The lower link of a lift arm swings 30 degrees each way on this shaft. Distances are from the link's middle, the same to both sides.

The link's boss has a 32 mm bore and reaches to 45. An M8 set screw at its middle must make shaft and link turn together. Spacer tubes of 32.2 bore run from 45 to 86, then come support rings 25 x 35 x 2, then spherical roller bearings of 25 bore from 88 to 111. The bearing carriers end at 114 with a 27 mm opening; outside them the shaft may stand out up to 60. Each carrier is screwed on and comes off outward with its bearing, which leaves an opening 58 high.

The link pushes with 9 kN, shared by both bearings. A fitter must be able to draw the shaft out to one side with hand tools, after years in a dusty hall.

Each bearing takes 4.5 kN at 99.5 from the middle. At the boss's edge that bends the shaft with 4.5 kN x 54.5 mm = 245 N m, or 76 MPa at 32 mm. At the journal's shoulder it is 61 N m, or 40 MPa at 25 mm. I turn the shaft from 42CrMo4, grind the seats and zinc it.

The middle is 31.96 across, 0.04 under the boss's bore, so it slides out by hand. It ends at 86 on each side, where its shoulders bear on the support rings. The journals are 24.98. Nothing is larger than the middle, so the shaft leaves to either side, once the set screw is backed out and the carrier on that side is off with its bearing and support ring. Their 25 mm bores would stop the shoulder.

A flat 20 long and 1.5 deep faces the set screw. It turns the shaft with the link, and any burr stays below the round surface, where it cannot jam the bore. Overall length is 326, which leaves 49 standing out of each carrier.

The model, in OpenSCAD:

```openscad
// Foot shaft.

$fn = 96;

BOX = [200, 100, 6];  // the box section that carries the bearings: width, height, wall
SHAFT_D = 32;
SHAFT_PLAY = 0.04;  // slides in the boss
SHAFT_FLAT = [20, 1.5];
FOOT_SHAFT = 326;
ROLLER_BORE = 25;
PIVOT_JOURNAL = ROLLER_BORE - 0.02;
SHIM = [25, 35, 2];  // support ring DIN 988, chosen to take up the box section's width
SPIGOT_LENGTH = 12;
SHOULDER = BOX[0] / 2 - SPIGOT_LENGTH - SHIM[2];

// Turned rod, centred on the origin, with a chamfer of edge at both ends.
module rod(d, length, edge = 1) {
    rotate_extrude()
        polygon([
            [0, -length / 2],
            [d / 2 - edge, -length / 2],
            [d / 2, -length / 2 + edge],
            [d / 2, length / 2 - edge],
            [d / 2 - edge, length / 2],
            [0, length / 2]
        ]);
}

// For a set screw that stands at that angle about Z.
module flat_on_shaft(radius, z, length, depth, angle = 0) {
    rotate([0, 0, angle])
        translate([radius - depth, -radius, z - length / 2])
            cube([radius, 2 * radius, length]);
}

difference() {
    union() {
        rod(PIVOT_JOURNAL, FOOT_SHAFT);
        rod(SHAFT_D - SHAFT_PLAY, 2 * SHOULDER);
    }
    flat_on_shaft(SHAFT_D / 2, 0, SHAFT_FLAT[0], SHAFT_FLAT[1]);
}
```
